In a hot-plug drive tray this part joins the front block to the drive's left side, and earths the drive. Datum: middle of the tray's face; x right, y rearward, z up, mm.
- Drive: left side at x -34.9; M3 screws at y 26 and 102.6, z -4.5.
- Front block: rear at y 14, top and bottom recessed to z ±6.65 behind y 5, but left of x -28.2 only behind a slant, from y 7.3 there to 12.7 at x -34.7; rear edges of the recesses bevelled 0.5. Pegs: 3 mm at x -29, z ±3.6; 2 mm at x 22.2, z ±4.2. It pulls 155 N forward at x -30.8.
- A hook 4.4 high swings through the front left corner, left of x -31.4, as far as y 16.
- Plastic rail against x -35.6, with slots 2.6 x 1 at (y, z) 20.2, -5.4; 64.5, -5.6; 111.1, -5.1; 111.1, 2.4; and, upright, 115.1, -1.4; its lug, 2 x 2.4, points inward at 107.3, 0.2.
- The right-hand liner has 1.3 holes at x 29.5, z 1.5 and -4.
- A spring-steel shield, 0.08 thick, lies between this part's rear and that liner, and earths both to the cage. Over and under the front block it reaches forward with 12 fingers, 3.5 wide at 5.15 pitch, their middle at x 1.75, and a narrower one at each end; air also leaves between them.
- Air: x -25 to 2, holes 5 across at most.

500,000 a year.

Only 0.7 mm lies between the drive and the rail, so the part is sheet: stainless 304, 0.5 thick, from a progressive die. It conducts and needs no plating.

Wall and cross bar are one piece, joined by a single bend of 0.5 inside radius. The hook's window takes 5 of the corner's 12.2 mm, so 7.2 carries the 155 N. To stiffen the bar I fold flanges over and under the front block, with slanted ends towards the corner. Soft strip takes the tight bend, but may keep a small set at full load; that needs a test.

Air passes 18 holes of 4 x 3, and slots in the flanges. Two half-sheared dowels, 1.2 across, locate the other liner without extra pieces. Five tabs hold the rail: each is 2.4 wide with 0.3 barbs on both sides, so they bite 0.2 into each end of a 2.6 slot.

The part in FreeCAD (millimetres):

```python
"""Left liner."""

import FreeCAD as App
import Part
from FreeCAD import Vector

X, Y, Z = Vector(1, 0, 0), Vector(0, 1, 0), Vector(0, 0, 1)
SEAT_X, SEAT_Z = 35.1, -7.5
SCREWS = [(26 + along, SEAT_Z + 3) for along in (0, 76.6)]
WALL_HOLE = 3.6
HALF_H = 7.2
SHEET, BACK = 0.5, 14
WALL_X, BAR_Y = SEAT_X + SHEET / 2, BACK + SHEET / 2
WALL_Y = 17
LEFT_END = 115.2
STRAP, FLANGE_X, FLANGE_Y = 6.1, (-34.5, 35.2), 5.2
FLANGE = [(FLANGE_X[0], BACK + SHEET), (FLANGE_X[0], 12.8), (-28, 7.4), (-28, FLANGE_Y), (FLANGE_X[1], FLANGE_Y), (FLANGE_X[1], BACK + SHEET)]  # its slanted end stiffens the corner
GAP_Y, GAP_SIZE = 11.3, (2.6, 2)
HOOK_WINDOW, HOOK_WINDOW_X, HOOK_WINDOW_Y = 2.5, -31.4, 16
LEFT_Z, NOSE_H, TAIL_Y, TAIL_Z = (-6.9, 3.4), 5.6, 111, -6.2
LUG_AT, LUG_SIZE, TAIL_SLOT_AT, TAIL_SLOT = (107.3, 0.2), (2.2, 2.6), (111.1, -1.4), (2.8, 1.9)
TAB_W, TAB_ROOT, TAB_REACH, RELIEF = 2.4, 1, 1, 0.6
BARB = 0.3
BARB_L = 0.8
LEFT_TABS = [(20.2, -5.4, 270), (64.5, -5.6, 270), (111.1, -5.1, 270), (111.1, 2.4, 90), (115.1, -1.4, 0)]  # y, z, way to the edge; the second stands in a notch, so that its slot keeps a wall
BARBS = [(BARB_L, TAB_W / 2 - 0.2), (0, TAB_W / 2 + BARB), (0, -TAB_W / 2 - BARB), (BARB_L, 0.2 - TAB_W / 2)]
VENT_X, VENT_Z, VENT_SIZE = [-23.1 + 4.6 * i for i in range(6)], (-3.6, 0, 3.6), (4, 3)
PEGS = {3: [(-29, -3.6), (-29, 3.6)], 2: [(22.2, -4.2), (22.2, 4.2)]}  # by diameter: the stout pair behind the hinge takes the lever's pull
PEG_PLAY = 0.25
DOWEL_D = 1.2
DOWEL_H = 0.3
FOOT_DOWELS = [(29.5, 1.5), (29.5, -4)]
ROW_X = 1.75
PITCH = 5.15
FINGERS = [ROW_X + (i - 5.5) * PITCH for i in range(12)]
GAPS = [x + PITCH / 2 for x in FINGERS[:-1]]
RAIL_IN = SEAT_X + SHEET


def block(x, y, z):
    """A box between two values on each axis."""
    size = [abs(b - a) for a, b in (x, y, z)]
    return Part.makeBox(*size, Vector(min(x), min(y), min(z)))


def around(middle, size):
    """The two ends of a length centred on a value."""
    return middle - size / 2, middle + size / 2


def prism(points, reach):
    """A closed outline, extruded."""
    return Part.Face(Part.makePolygon([*points, points[0]])).extrude(reach)


def pins(places, d, y, length):
    """Cylinders at (x, z) that run to the rear from depth y."""
    return [Part.makeCylinder(d / 2, length, Vector(x, y, z), Y) for x, z in places]


def edges(shape, along, toward=Vector(0, 0, 0)):
    """The straight edges along an axis that lie furthest in a direction, or all of them."""
    found = [e for e in shape.Edges if e.tangentAt(e.FirstParameter).cross(along).Length < 1e-6]
    furthest = max(e.CenterOfMass.dot(toward) for e in found)
    return [e for e in found if e.CenterOfMass.dot(toward) > furthest - 1e-6]


def bent(outer, inner, along, toward):
    """Bent sheet between two blocks; the inside radii are one thickness."""
    outer = outer.makeFillet(2 * SHEET, edges(outer, along, toward))
    return outer.cut(inner.makeFillet(SHEET, edges(inner, along, toward)))


def rounded(cutter, along, radius):
    """A cutter for a rectangular hole with round corners."""
    return cutter.makeFillet(radius, edges(cutter, along))


def on_wall(shape, y, z, angle):
    """Places a copy on the side wall, with its x turned to the wall's edge and its y outward."""
    placed = shape.copy()
    turn = App.Rotation(X, angle) * App.Rotation(Z, 90)
    placed.Placement = App.Placement(Vector(-WALL_X, y, z), turn)
    return placed


def left_wall():
    """The side wall, with the drive's screw holes and a notch round each tab."""
    (low, high), step = LEFT_Z, LEFT_TABS[0][0]
    outline = [(WALL_Y, -STRAP), (step, -STRAP), (step, low), (TAIL_Y, low), (TAIL_Y, TAIL_Z), (LEFT_END, TAIL_Z), (LEFT_END, high), (26.2, high), (23.3, NOSE_H), (WALL_Y, STRAP)]
    wall = prism([Vector(-RAIL_IN, y, z) for y, z in outline], X * SHEET)
    wall = wall.cut([Part.makeCylinder(WALL_HOLE / 2, 2 * SHEET, Vector(-WALL_X - SHEET, y, z), X) for y, z in SCREWS])
    notch = block((-TAB_ROOT, 4 - TAB_ROOT), (-SHEET, SHEET), around(0, TAB_W + 2 * (BARB + RELIEF)))
    wall = wall.cut([on_wall(notch, *tab) for tab in LEFT_TABS])
    for (y, z), (length, height) in ((LUG_AT, LUG_SIZE), (TAIL_SLOT_AT, TAIL_SLOT)):
        slot = block(around(-WALL_X, 2 * SHEET), around(y, length), around(z, height))
        wall = wall.cut(rounded(slot, X, 0.3))
    return wall


def barbed_tabs(body, tabs):
    """Adds the tabs that hold a rail. In each one's plane x points to the wall's edge and y outward."""
    half = SHEET / 2
    width = (-TAB_W / 2, TAB_W / 2)
    tab = bent(
        block((-TAB_ROOT, half), (-half, TAB_REACH), width),
        block((-TAB_ROOT, -half), (half, TAB_REACH), width),
        Z,
        X - Y,
    )
    barbs = prism([Vector(-half, TAB_REACH + y, z) for y, z in BARBS], X * SHEET)
    tab = tab.fuse(barbs).removeSplitter()
    return body.fuse([on_wall(tab, *place) for place in tabs])


liner = barbed_tabs(left_wall(), LEFT_TABS)

# Corner with a window for the cam hook, and the cross bar, whose flanges lie over and under the bezel
corner = bent(
    block((-RAIL_IN, FLANGE_X[0]), (BACK, WALL_Y), (-STRAP, STRAP)),
    block((-SEAT_X, FLANGE_X[0]), (BACK + SHEET, WALL_Y), (-STRAP, STRAP)),
    Z,
    Vector(-1, -1, 0),
)
channel = bent(
    block(FLANGE_X, (FLANGE_Y, BACK + SHEET), (-HALF_H, HALF_H)),
    block(FLANGE_X, (FLANGE_Y, BACK), (SHEET - HALF_H, HALF_H - SHEET)),
    X,
    Y,
)
liner = liner.fuse([corner, channel]).removeSplitter()
liner = liner.cut(block((-RAIL_IN, HOOK_WINDOW_X), (BACK, HOOK_WINDOW_Y), (-HOOK_WINDOW, HOOK_WINDOW)))

# Half-shears dowels out of the rear of the bar
liner = liner.fuse(pins(FOOT_DOWELS, DOWEL_D, BACK + SHEET, DOWEL_H))
liner = liner.cut(pins(FOOT_DOWELS, DOWEL_D, BACK, DOWEL_H))

# Vents and peg holes
vents = [block(around(x, VENT_SIZE[0]), around(BAR_Y, 2 * SHEET), around(z, VENT_SIZE[1])) for x in VENT_X for z in VENT_Z]
liner = liner.cut([rounded(vent, Y, 0.4) for vent in vents])
for d, places in PEGS.items():
    liner = liner.cut(pins(places, d + PEG_PLAY, BAR_Y - SHEET, 2 * SHEET))

# Gaps in the flanges, and their slanted end
gaps = [block(around(x, GAP_SIZE[0]), around(GAP_Y, GAP_SIZE[1]), (-HALF_H, HALF_H)) for x in GAPS]
liner = liner.cut([rounded(gap, Z, 0.3) for gap in gaps])
slant = [*FLANGE[1:4], (FLANGE_X[0], FLANGE_Y)]
liner = liner.cut(prism([Vector(x, y, -HALF_H) for x, y in slant], Z * (2 * HALF_H)))

result = liner.removeSplitter()
Part.show(result)
```
